In a prosthetic knee, a brake shoe is pressed by a flat steel deck above it. As the brake wears, a gap opens between them. Your part fills it and can be advanced to take up at least 0.4 mm.

Datum: the deck's underside, and the front wall of the pocket under it. The pocket is 18.2 mm wide, with front corners of 3.1 mm radius, and open to the rear. The shoe is a 5 mm bar, 17.4 mm long across the pocket. Its centre is 6.9 mm behind the wall and 3.3 below the deck; its flat lies 1.03 mm above that centre, and it turns to suit whatever bears on it. Leave 0.05 mm of gap when new.

A captive screw moves the part 4 mm rearward. Its axis is 0.5 mm below the deck. Its neck, 2.5 mm thick, ends 2.15 mm behind the wall in a 4.2 mm button, 1.4 long. The shoe pushes with up to 10 kN. Yearly need: 200.

To gain 0.4 mm over 4 mm of travel, a slope of at least 5.7° is needed. I take 7°, which gives 4 × tan 7° = 0.49 mm.

The wedge is 9.5 mm long and 3 mm thick at its front end, so it is 2.2 mm over the shoe, which leaves the 0.05 mm gap. At 17.6 mm wide it slides between the pocket's sides with 0.3 mm each side, and its front corners are rounded to match the pocket's.

A T-slot in the thick end hooks over the screw's button, so the screw can also draw the wedge back. When new, the slot lies clear of the shoe, whose flat is about 4.5 × 17.4 mm: 10 kN gives some 130 MPa. At the end of the travel the slot and the rounded corners lie over the shoe and leave about 62 mm² of its flat bearing: some 160 MPa. Tempered stainless 420 bears both.

The outline and slot are laser-cut from sheet in one go; only the slope is milled, on an angle plate.

The part in CadQuery (millimetres):

```python
"""Play wedge. Its flat, z = 0, slides on the deck's underside, and its slope bears on the shoe.

z points down and x forward; the pocket's front wall lies at x = 24.5, and the wedge is drawn as set when new.
"""

import math

import cadquery as cq

EDGE = 0.5
PLAY_X = 24
PLAY_L = 9.5
PLAY_W = 17.6
PLAY_T = 3
PLAY_ANGLE = 7
PLAY_NECK_D, PLAY_NECK_L, PLAY_BUTTON_D, PLAY_BUTTON_L, PLAY_SLACK = 2.5, 1.85, 4.2, 1.4, 0.2
TOOTH_R = 3.1

PLAY_THREAD = PLAY_X + PLAY_SLACK
PLAY_NECK = PLAY_THREAD - PLAY_NECK_L
PLAY_TIP = PLAY_NECK - PLAY_BUTTON_L


def t_slot():
    """A T-slot for the screw's button."""
    neck, button, lip = PLAY_NECK_D / 2 + PLAY_SLACK, PLAY_BUTTON_D / 2 + EDGE + PLAY_SLACK, PLAY_NECK + PLAY_SLACK
    pocket = (
        cq.Workplane("XY", origin=(PLAY_TIP, 0, 0))
        .box(lip - PLAY_TIP, 2 * button, 2 * PLAY_T, centered=(False, True, False))
        .edges("|Z")
        .fillet(EDGE)
    )
    mouth = cq.Workplane("XY", origin=((PLAY_TIP + lip) / 2, 0, 0)).box(
        PLAY_L, 2 * neck, 2 * PLAY_T, centered=(False, True, False)
    )
    return pocket.union(mouth)


back = PLAY_X - PLAY_L
back_t = PLAY_T - PLAY_L * math.tan(math.radians(PLAY_ANGLE))

wedge = (
    cq.Workplane("XZ")
    .polyline([(back, 0), (PLAY_X, 0), (PLAY_X, PLAY_T), (back, back_t)])
    .close()
    .extrude(PLAY_W / 2, both=True)
    .edges("|Z and <X")
    .fillet(EDGE)
    .edges("|Z and >X")
    .fillet(TOOTH_R)
    .cut(t_slot())
)

result = wedge
```
